The left thigh of a show figure hangs on a fixed 11.9 mm hip shaft, which ends 16 mm outside the thigh's mid-plane, and swings forward through 110°.

On the shaft sits a drum up to 25 mm wide, from 19.2 mm inside the mid-plane to 6.2 outside. A brake block (12.7 thick, 31.75 wide, from 16 above the axis to 25 below) grips its inner half with 6.5 N m, must go in from the knee, and has its screw 18.5 below the axis, turned from behind. A 10 mm stop pin, fixed like the shaft, stands out backward from the drum to 23 mm radius, and the head of its screw to 28. A flanged bush, 15.95 × 17 mm, with screws 16.5 mm above and below the axis, supports the inner side; a bellows starts 36 mm inside the mid-plane. The knee axis is 240 mm below. The shank there is 46 mm wide and folds back 125°, between 3.04 mm joint plates with M5 nuts 53 to 75 mm above the knee. Its 14 mm pivots and, 15 mm above their axis, a 5 mm stop dowel pass through the thigh's cheeks. The top of the table board lies 51 mm under the hip. Three a year.

Bearings, brake seat, stops and knee fork in one hollow limb suit powder-printed PA12. It is 68 mm wide with round ends of 45 mm radius, so it clears the table board by 6 mm at the hip, and its general wall is 2.5 mm.

The hip end has two bearings with the drum's pocket between them: a 16 mm seat for the bush inside, and a plain 12 mm bore outside. Both are reamed in line after printing. A 4 mm bulkhead has a slot 0.4 mm wider than the brake block. It takes the torque, about 6.5 N m/25.5 mm = 255 N, yet lets the block float, so the bearings carry the leg. Two blocks with round seats meet the stop pin at the ends of the swing, and 11.5 mm holes admit the keys.

At the knee the cheeks are thickened where the plates bear, to 54 mm apart, which leaves 48 mm between the plates. The back wall ends 84 mm above the knee, so that the shank can fold.

The model, in CadQuery:

```python
"""Left thigh."""

import cadquery as cq

WALL = 2.5
PLATE = 3.04
EDGE_R = 1.5
PLAY = 0.3  # round printed pieces, a side
M5_CLEAR = 5.5
PILOT = 2.3
DOWEL = 5
SIDES = (1, -1)  # left, right
HIP = (131, -31, 54)
THIGH_L = 240
HIP_RANGE = 110
SHAFT_L = 294
CLAMP_T = 12.7
BUSH_SEAT = 16
BUSH_BORE = 12
BUSH_SCREWS = [(0, -16.5), (0, 16.5)]
PIVOT_D = 14
FORK_GAP = 1
STOP_R, PLATE_R, PLATE_LOBE = 15, 23, 8
FRONT_STEP = 2  # the cheeks step back this far where the front wall ends
LEG_W, THIGH_R, THIGH_OPEN = 68, 45, (22, 84)  # front and back walls end this far above the knee
THIGH_SCREWS = [(-28, 53), (-28, 75), (10, 75)]
HUB_D, HIP_POCKET = 26, (-19.5, 6.5)  # the hip's drum lies between the thigh's two bearings, and keeps the leg on
BRAKE_U, BRAKE_W, BRAKE_PINCH, BRAKE_PLAY = (-16, 25), 31.75, 18.5, 0.2  # a sprung split block drags on the drum
BULKHEAD_T, BULKHEAD_Z = 4, -10.5  # a slot in it takes the brake's torque
HIP_SLEEVE = (5.3, 10, 12)  # the stop pin's sleeve: bore, outside and length
HIP_BUFFER, HIP_BUFFER_X = (25, 3, 17), 14  # the blocks that the sleeve meets: their reach, and their near and far side
HIP_ACCESS = 11.5  # to the drag screw and the stop screw
SHANK_W = 46
FAR = 500


def block(x, y, z):
    size = [abs(b - a) for a, b in (x, y, z)]
    return cq.Workplane("XY").box(*size, centered=False).translate((min(x), min(y), min(z)))


def rounds(spots, d, start=-FAR, end=FAR):
    """Cylinders along x, at (y, z) spots."""
    return cq.Workplane("YZ", origin=(start, 0, 0)).pushPoints(spots).circle(d / 2).extrude(end - start)


def belt(low, r, start, end):
    """A belt round two equal circles, at z = low and z = 0, extruded along x."""
    return (
        cq.Workplane("YZ", origin=(start, 0, 0))
        .center(0, low / 2)
        .slot2D(2 * r - low, 2 * r, 90)
        .extrude(end - start)
    )


def stepped(shape, y, z):
    """A limb whose front steps back to y below z: the front wall stands proud of the fork's cheeks."""
    return shape.cut(block((-FAR, FAR), (-FAR, y), (-FAR, z)))


DRUM_Z = (HIP_POCKET[0] + PLAY, HIP_POCKET[1] - PLAY)
DRUM_STEP, BRAKE_X = DRUM_Z[0] + CLAMP_T + PLAY, DRUM_Z[0] + CLAMP_T / 2
HUB_BORE_L = LEG_W / 2 + SHAFT_L / 2 - HIP[0] + 3

gap, half, r = SHANK_W / 2 + FORK_GAP, LEG_W / 2, THIGH_R - WALL
front_end, slot, (reach, near, far) = THIGH_OPEN[0] - THIGH_L, BRAKE_W / 2 + BRAKE_PLAY, HIP_BUFFER
screws = [(y, z - THIGH_L) for y, z in THIGH_SCREWS]
inside = stepped(belt(-THIGH_L, r, WALL - half, half - WALL), FRONT_STEP - r, front_end + WALL)
slot_side = [(slot + 1, -r), (slot + 1, BULKHEAD_Z), (slot, BULKHEAD_Z + 1), (slot, PLAY - BRAKE_U[0])]

leg = (
    stepped(belt(-THIGH_L, THIGH_R, -half, half), FRONT_STEP - THIGH_R, front_end)
    .faces("|X")
    .edges()
    .fillet(EDGE_R)
    .cut(inside)
    .cut(block((-gap, gap), (-FAR, 0), (-FAR, front_end)))
    .cut(block((-gap, gap), (0, FAR), (-FAR, THIGH_OPEN[1] - THIGH_L)))
)

for s in SIDES:  # seats of the plates
    leg = leg.union(rounds([(0, -THIGH_L)], 2 * PLATE_R, s * (gap + PLATE), s * (half - WALL)))
    leg = leg.union(rounds(screws, 2 * PLATE_LOBE, s * (gap + PLATE), s * (half - WALL)))

leg = (
    leg.cut(rounds([(0, -THIGH_L)], PIVOT_D + 2 * PLAY))
    .cut(rounds([(0, STOP_R - THIGH_L)], DOWEL + 2 * PLAY))
    .cut(rounds(screws, M5_CLEAR))
    .union(rounds([(0, 0)], HUB_D, WALL - half, half - WALL))
    .union(rounds(BUSH_SCREWS, 8, WALL - half, 10 - half))
    .cut(rounds(BUSH_SCREWS, PILOT, -half, 10 - half))
)

bulkhead = belt(-r, r + 1, BRAKE_X - BULKHEAD_T / 2, BRAKE_X + BULKHEAD_T / 2)
leg = leg.union(bulkhead.intersect(block((-FAR, FAR), (-FAR, FAR), (BULKHEAD_Z, FAR))))

for angle, s in ((0, -1), (HIP_RANGE, 1)):  # a block with a round seat for the stop sleeve at each end of the swing
    buffer = block((BRAKE_X, HIP_BUFFER_X), (0, reach), (s * near, s * far))
    seat = cq.Workplane("XZ", origin=(0, 0, -s * PLAY)).circle(HIP_SLEEVE[1] / 2 + PLAY).extrude(-(reach + 1))
    leg = leg.union(buffer.rotate((0, 0, 0), (1, 0, 0), angle))
    leg = leg.cut(seat.rotate((0, 0, 0), (1, 0, 0), angle))

brake_slot = (
    cq.Workplane("YZ", origin=(HIP_POCKET[0], 0, 0))
    .polyline(slot_side + [(-y, z) for y, z in slot_side[::-1]])
    .close()
    .extrude(DRUM_STEP - HIP_POCKET[0])
)
pinch_access = cq.Workplane("XZ", origin=(BRAKE_X, 0, -BRAKE_PINCH)).circle(HIP_ACCESS / 2).extrude(-FAR)
stop_access = cq.Workplane("XY", origin=(0, 0, r - 2)).circle(HIP_ACCESS / 2).extrude(FAR)
lead_in = cq.Solid.makeCone(
    BUSH_BORE / 2 + 0.5, BUSH_BORE / 2 - 0.5, 1, cq.Vector(HIP_POCKET[1], 0, 0), cq.Vector(1, 0, 0)
)

leg = (
    leg.cut(brake_slot)
    .cut(belt(-r, HUB_D / 2 + PLAY, *HIP_POCKET))
    .cut(block((HIP_POCKET[0], DRUM_STEP), (0, r - 1), (-r, BULKHEAD_Z)))
    .cut(pinch_access)
    .cut(stop_access)
    .cut(rounds([(0, 0)], BUSH_SEAT, -half, HIP_POCKET[0]))
    .cut(rounds([(0, 0)], BUSH_BORE, -half, HUB_BORE_L - half))
    .cut(cq.Workplane(obj=lead_in))
)

result = leg
```
